Four upright pivots in a steering linkage share one pattern, and each needs two of these: 160 pieces a year. Datum: the middle of the pivot's height. A fork with aluminium cheeks, its inner faces at +6.25 and −6.25 mm, is clamped by an M6 bolt in 6.1 mm holes, at 5.8 kN. Between the cheeks a tongue 10.2 mm thick turns through up to 94° on a wrapped bush, 8 mm bore and 10 mm long. The tongue must stay free however tight the bolt is, and it needs thrust faces above and below. The load across the pivot reaches 480 N. The pieces are greased and meet dust and some damp. They have to go in by hand, after the bush is pressed.

The whole clamping force runs through this sleeve, and that picks the steel. At the end where the two sleeves meet, the ring is 7.77 mm outside and 6.1 inside, or 18 mm². 5.8 kN makes about 320 MPa there. Mild steel would yield; 42CrMo4 doesn't. Nickel plating keeps rust off the running surface.

Two halves let a flange go in from each side of a bush that is already in place. Each half is 6.22 mm long, so the pair is 0.06 mm shorter than the fork's gap and slides in, and the bolt then draws the cheeks onto it. The Ø13 × 1 mm flanges are the thrust faces. They leave 10.44 mm for the 10.2 mm tongue.

The outside is Ø7.97, to run in the 8 mm bush, with a slight taper at the tip for entry. Every feature is round, so the part is turned from bar.

CAD program (FreeCAD, mm):

```python
"""Pivot sleeve. It meets its twin on z = 0; the flange is the tongue's thrust face"""

import FreeCAD as App
import Part
from FreeCAD import Vector

LEAD = 0.4  # lead-in chamfer
RUN = 0.03  # comes off a pin that runs in a bush or slips into a bore
CLEVIS_GAP = 12.5
PIVOT_HOLE, PIVOT_LEAD = 6.1, 0.3
SLEEVE_D, SLEEVE_FLANGE_D, SLEEVE_FLANGE_T = 8, 13, 1
SLEEVE_PLAY = 0.06  # of the pair in the fork, until the nut draws the cheeks in
SLEEVE_TAPER = 0.1  # lead-in of the end on which the two sleeves meet
SLEEVE_L = (CLEVIS_GAP - SLEEVE_PLAY) / 2


def bore(shape, d, top, depth, lead=LEAD):
    shape = shape.cut(Part.makeCylinder(d / 2, depth, Vector(0, 0, top - depth)))
    if lead:
        shape = shape.cut(Part.makeCone(d / 2, d / 2 + lead, lead, Vector(0, 0, top - lead)))
    return shape


r = (SLEEVE_D - RUN) / 2
flange_z = SLEEVE_L - SLEEVE_FLANGE_T

tip = Part.makeCone(r - SLEEVE_TAPER, r, LEAD)
body = Part.makeCylinder(r, flange_z - LEAD, Vector(0, 0, LEAD))
flange = Part.makeCylinder(SLEEVE_FLANGE_D / 2, SLEEVE_FLANGE_T, Vector(0, 0, flange_z))
rim = [e for e in flange.Edges if e.CenterOfMass.z > SLEEVE_L - 0.01]
flange = flange.makeChamfer(LEAD, rim)

sleeve = tip.multiFuse([body, flange]).removeSplitter()
sleeve = bore(sleeve, PIVOT_HOLE, SLEEVE_L, SLEEVE_L, PIVOT_LEAD)

result = sleeve
Part.show(result)
```
